A small humanoid's trunk is closed at the rear by this part, which also carries its electronics. All sizes are in mm from the point midway between the hip axes, on the hip drives' rear faces; x to the robot's left, y up.

- Hip drives: axes at x ±34, y 0; screw pilots 14, 21 and 28 inward, 7 above and below, and one more 28 inward at y 0. A 20 mm disc turns round each axis, 1 mm off the rear face.
- Shoulder drives: outer faces through x ±44.6, y 97.2 (the axis), spreading 8° downward; pilots 14, 21 and 28 down the face, 12.25 ahead of the datum. A ridge 7.6 wide and 2 high runs 17.8 down the face from the axis, its middle 19.25 ahead.
- Deck: underside at y 109.7; holes for M2 at x ±21, 6.25 ahead, with a screw in the one at x 21.
- Controller: M3 posts at x ±30, y 24 and 96.
- Battery socket: 16 x 15.7 x 8.1, on the front side from x 8 to 24, y 36; pulled by hand.
- Leads: cross at (±39, 56) and (-5.3, 36) in grommets for 16 mm holes, and from the shoulder drives at about (±8, 105), under the deck; held at (±38, 26) and (±39, 96).
- Hip torque 1.67 N m; 2,000 yearly.

The discs at the hips decide the lower edge. They turn 1 mm off the drives, less than a sheet's thickness, so the plate ends 10.8 mm from each axis and clears them by 0.8.

I use 2 mm 5052-H32, laser cut, bent and coated, because the part is flat apart from short flanges, and its many openings need no tool. Cheeks folded along the 8° flanks take the shoulder drives' screws. Two lugs at the top have M2 threads for the deck.

The rest is holes. Four of 3.4 mm take the controller's posts. Pairs of 3 mm holes let a cable tie pass round a bundle and the sheet: one pair for each limb, and one across the battery socket, which has to resist a pull by hand. That pull runs along the socket, where the tie holds by friction alone: drawn to 40 N it presses with 80 N, and two faces at a friction of 0.25 give 40 N, which a stiff plug can exceed. So I also bond the socket to the plate with epoxy, on roughened faces; a 2.6 mm bevel leaves 16 x 13.1 mm of it flat on the plate, where even 1 MPa holds over 200 N. The tie presses the joint together while it sets, and no plug goes on before then. Three 16 mm holes take grommets, so no lead rubs on a cut edge there. The shoulder drives' leads lack such a guard: they cross in the open notch at the top, 30 wide and 9 deep, about 4 mm above its cut edge, and nothing keeps them off it. So that edge gets a push-on rubber edging for 2 mm sheet, 26 mm long, before the leads are laid.

CAD program (build123d, mm):

```python
"""Back plate. Carries the controller, the battery's socket and the ties of the leads"""

from math import cos, radians, sin
from build123d import *

SHEET, BEND_R = 2, 2
SETBACK = SHEET + BEND_R
RELIEF = 2
SCREW_HOLE = 2.2
BOLT_HOLE = 2.4
M3_HOLE = 3.4
M2 = 2
CASE_H = 38.5
SPAN = 51.5  # over horn and idler, when the idler is screwed to its bracket
HORN_T = 4
HORN_GAP = 2
BOSS_H = 2
RIDGE_END = 14
CASE_FRONT = SPAN / 2 - HORN_T - HORN_GAP - BOSS_H
SEAT_ROWS, SEAT_V = (14, 21, 28), 7
SEAT_HOLES = [(u, v) for u in SEAT_ROWS for v in (-SEAT_V, SEAT_V)] + [(SEAT_ROWS[2], 0)]
SEAT_START, SEAT_END, SEAT_NOTCH = 10.8, 31.5, 4.2  # a plate on the case keeps clear of idler and ridge
U_REACH = 23
LINK_W = 21
LEG_X = 34
SHOULDER_X, SHOULDER_UP, SHOULDER_TILT = 75.3, 101.5, 8  # heights in the torso count from the hip roll axes
TORSO_HALF = CASE_H / 2 + SHEET
TORSO_TOP, WAIST_UP, TORSO_LOW = 109.7, 55, 13
DECK_SCREW = (21, 13)
TAB_W, TAB_L, NECK_NOTCH = 12, 13, 9  # the notch's lower edge gets a push-on rubber edging, 26 long
GROMMET_AT = (39, 56)
GROMMET_HOLE = 16
TIES = {"leg": ((38, 26), 0), "arm": ((39, 96), 90)}  # where each limb's leads are tied to the back plate, and the tie's turn
TIE_T = 1
TIE_LOOP = 6
TIE_HOLE = 3
XT60 = (15.7, 8.1, 16)  # bonded to the plate with epoxy, and tied across
XT60_AT, POWER_GROMMET_X = (8, 36), -5.3  # the socket's rear end inside the back plate, and the way of its leads to the board
BOARD_HOLES = (60, 72)
BOARD_UP = 60
LOW = Align.MIN
MID = Align.CENTER


def lean(side, angle):
    """Straight down, swung outward by the angle on that side."""
    return Vector(side * sin(radians(angle)), 0, -cos(radians(angle)))


def flank(down, out=0):
    """A point of the torso's sloping side, so far down from the shoulder pitch axis and out from the side's face."""
    along = out - U_REACH - SPAN / 2 + CASE_FRONT + SHEET
    p = Vector(SHOULDER_X, 0, SHOULDER_UP) + lean(1, 90 + SHOULDER_TILT) * along + lean(1, SHOULDER_TILT) * down
    return p.X, p.Z


def flank_at(height):
    return flank((flank(0)[1] - height) / cos(radians(SHOULDER_TILT)))


def both_sides(half):
    """The corners of a symmetric outline, counter-clockwise, from those of its right half listed top down."""
    return half[::-1] + [(-x, y) for x, y in half if x]


def corners(sketch, *points):
    return [sketch.vertices().sort_by_distance((*p, 0))[0] for p in points]


def bend(sheet, start, end, angle=90):
    """Adds a bend along an edge of the sheet that lies on this plane; the flange leaves to the left of start-end.
    Gives the flange's plane: x along the edge from its middle, y away from the bend."""
    a, b = sheet.from_local_coords((*start, 0)), sheet.from_local_coords((*end, 0))
    edge = Plane((a + b) / 2, b - a, sheet.z_dir)
    axis = Axis(edge.origin + edge.z_dir * SETBACK, edge.x_dir)
    with BuildSketch(Plane(edge.origin, edge.x_dir, -edge.y_dir)) as section:
        Rectangle((b - a).length, SHEET, align=(MID, LOW))
    revolve(section.sketch, axis, angle)
    normal = edge.z_dir * cos(radians(angle)) - edge.y_dir * sin(radians(angle))
    return Plane(axis.position - normal * SETBACK, edge.x_dir, normal)


def servo_seat(holes):
    """What the plate leaves open on a hip drive: the screws, and a slot for a ridge that only the drive's front face has, since the front plate is cut alike."""
    with BuildSketch() as seat:
        SlotCenterToCenter(2 * RIDGE_END, 2 * SEAT_NOTCH)
        with Locations(holes):
            Circle(SCREW_HOLE / 2)
    return seat.sketch


POSTS = [(x * BOARD_HOLES[0] / 2, BOARD_UP + y * BOARD_HOLES[1] / 2) for x in (-1, 1) for y in (-1, 1)]


def torso_frame(openings):
    """The plate with its flanges; the openings are handed in. The outer face lies on z = 0 and z leads forward, so the brief's datum, on the drives' rear faces, is at z = 2."""
    hip, tab, waist = LEG_X - SEAT_START, DECK_SCREW[0], flank_at(WAIST_UP)
    side = [flank_at(TORSO_TOP), waist, (waist[0], TORSO_LOW), (hip, SEAT_START), (hip, -LINK_W / 2)]
    notch = [(tab - TAB_W / 2, TORSO_TOP - NECK_NOTCH), (tab - TAB_W / 2, TORSO_TOP - SETBACK), (tab + TAB_W / 2, TORSO_TOP - SETBACK), (tab + TAB_W / 2, TORSO_TOP)]
    long, mid = SEAT_END - SEAT_START, (SEAT_START + SEAT_END) / 2
    with BuildPart() as plate:
        with BuildSketch() as face:
            Polygon(*both_sides(notch + side), align=None)
            fillet(corners(face, *both_sides([notch[0], *side])), 2)
            for s in (1, -1):
                with Locations(Location((s * flank(mid)[0], flank(mid)[1]), s * SHOULDER_TILT)):
                    Rectangle(2 * SETBACK, long, mode=Mode.SUBTRACT)
                    with GridLocations(0, long + RELIEF, 1, 2):
                        SlotCenterToCenter(2 * SETBACK + 1, RELIEF, mode=Mode.SUBTRACT)
                with Locations((s * (tab + TAB_W / 2 + RELIEF / 2), TORSO_TOP)):
                    SlotCenterToCenter(2 * SETBACK + 1, RELIEF, 90, mode=Mode.SUBTRACT)
                with Locations(Location((s * LEG_X, 0), 90 + s * 90)):
                    add(servo_seat(SEAT_HOLES), mode=Mode.SUBTRACT)
            add(openings, mode=Mode.SUBTRACT)
        extrude(amount=SHEET)
        for s in (1, -1):
            ends = [(s * x, y) for x, y in (flank(SEAT_START, -SETBACK), flank(SEAT_END, -SETBACK))]
            with BuildSketch(bend(Plane.XY, *ends[::s])) as cheek:
                Rectangle(long, TORSO_HALF - SETBACK - SEAT_NOTCH, align=(MID, LOW))
                fillet(cheek.vertices().group_by(Axis.Y)[-1], 2)
                with Locations([(s * (u - mid), TORSO_HALF - SETBACK - SEAT_V) for u in SEAT_ROWS]):
                    Circle(BOLT_HOLE / 2, mode=Mode.SUBTRACT)
            extrude(amount=SHEET)
            with BuildSketch(bend(Plane.XY, (s * tab - TAB_W / 2, TORSO_TOP - SETBACK), (s * tab + TAB_W / 2, TORSO_TOP - SETBACK))) as lug:
                Rectangle(TAB_W, TAB_L - SETBACK, align=(MID, LOW))
                fillet(lug.vertices().group_by(Axis.Y)[-1], 2)
                with Locations((0, TORSO_HALF - DECK_SCREW[1] - SETBACK)):
                    Circle(M2 / 2, mode=Mode.SUBTRACT)
            extrude(amount=SHEET)
    return plate.part


BACK_GROMMETS = [(s * GROMMET_AT[0], GROMMET_AT[1]) for s in (1, -1)] + [(POWER_GROMMET_X, XT60_AT[1])]

with BuildSketch() as openings:
    with Locations(BACK_GROMMETS):
        Circle(GROMMET_HOLE / 2)
    with Locations([Location((s * x, y), turn) for (x, y), turn in TIES.values() for s in (1, -1)]):
        with GridLocations(TIE_LOOP + TIE_T, 0, 2, 1):
            Circle(TIE_HOLE / 2)
    with Locations((XT60_AT[0] + XT60[2] / 2, XT60_AT[1])):
        with GridLocations(0, XT60[0] + TIE_T, 1, 2):
            Circle(TIE_HOLE / 2)
    with Locations(POSTS):
        Circle(M3_HOLE / 2)
with BuildPart() as plate:
    add(torso_frame(openings.sketch))

result = plate.part
```
